Two of these in each palletizing arm, 400 a year, fix the link's pins endways in their lugs. Distances count from the link's middle plane.

- Lug: 42 mm bore from 32 to 60 mm, with a faced recess of 76 mm round its mouth. Four M6 threads on 58 mm.
- Pin: 30 mm across, ends at 50 mm, tapped M12.
- Bearing: the inner ring, 30 mm bore, has its face at 20.5 mm. This part must press on it and fix its place.
- A lip seal for a 42 mm shaft, 7 mm wide, sits in the link between bearing and lug and needs a track.
- Sideways load from pin to lug: up to 44 kN.
- Dusty air; greased from inside.

One turned piece can do four jobs here: carry the pin in the lug, press on the bearing, give the seal its track and hold the stack in place.

A spigot of 41.94 mm fills the lug's bore and runs on to the inner ring, 39.5 mm under the flange. The seal runs on the 11.5 mm that stand free between lug and ring. A 30.05 mm bore, 29.5 mm deep, takes the pin to its end. Behind it 15 mm of solid metal carry the M12 screw.

The pin lies in the lug over 18 mm, so 44 kN press with 44,000 / (30 × 18) = 81 MPa, which C45 bears without hardening.

The flange, 72 mm across, fits the 76 mm recess. It is only 5 mm thick, since its four M6 screws just fix the stack endways. The piece is turned from bar, then drilled.

The part in FreeCAD (millimetres):

```python
"""Locating cap. Its end on the bearing's inner ring lies on z = 0, 20.5 mm from the link's middle plane; z points outward, to the flange."""

import math
import FreeCAD as App
import Part
from FreeCAD import Vector

CLEAR = {3: 3.4, 4: 4.5, 5: 5.5, 6: 6.6, 8: 9, 10: 11, 12: 13.5, 16: 17.5}
LEAD_IN = 0.8
PILOT_PLAY = 0.06  # comes off every spigot and journal


def polar(radius, angle):
    return radius * math.cos(math.radians(angle)), radius * math.sin(math.radians(angle))


def circle(d, count):
    """A bolt circle whose holes straddle the face's x axis."""
    return [polar(d / 2, (k + 0.5) * 360 / count) for k in range(count)]


PIN_FACE = 60
LINK_FACED = 57
LINK_CONE = LINK_FACED / 2 - 8
PIN_SEAT = 42
PIN_BOLTS, CAP_FLANGE = (58, 4, 6), 5
PIN_HALF = 50
CAP_SPIGOT = PIN_FACE - LINK_CONE


def revolved(points):
    """A section of (radius, z) turned about z."""
    outline = Part.makePolygon([Vector(r, 0, z) for r, z in [*points, points[0]]])
    return Part.Face(outline).revolve(Vector(0, 0, 0), Vector(0, 0, 1), 360)


length = CAP_SPIGOT + CAP_FLANGE
spigot = (PIN_SEAT - PILOT_PLAY) / 2
flange = 72 / 2
bore = 30.05 / 2
bore_depth = PIN_HALF - LINK_CONE
screw = CLEAR[12] / 2

part = revolved([
    (spigot - LEAD_IN, 0),
    (spigot, LEAD_IN),
    (spigot, CAP_SPIGOT),
    (flange - LEAD_IN, CAP_SPIGOT),
    (flange, CAP_SPIGOT + LEAD_IN),
    (flange, length - LEAD_IN),
    (flange - LEAD_IN, length),
    (screw + LEAD_IN, length),
    (screw, length - LEAD_IN),
    (screw, bore_depth),
    (bore, bore_depth),
    (bore, LEAD_IN),
    (bore + LEAD_IN, 0),
])

bolt_circle, bolt_count, bolt = PIN_BOLTS
holes = [Part.makeCylinder(CLEAR[bolt] / 2, CAP_FLANGE + 2, Vector(x, y, CAP_SPIGOT - 1))
         for x, y in circle(bolt_circle, bolt_count)]

result = part.cut(holes)
Part.show(result)
```
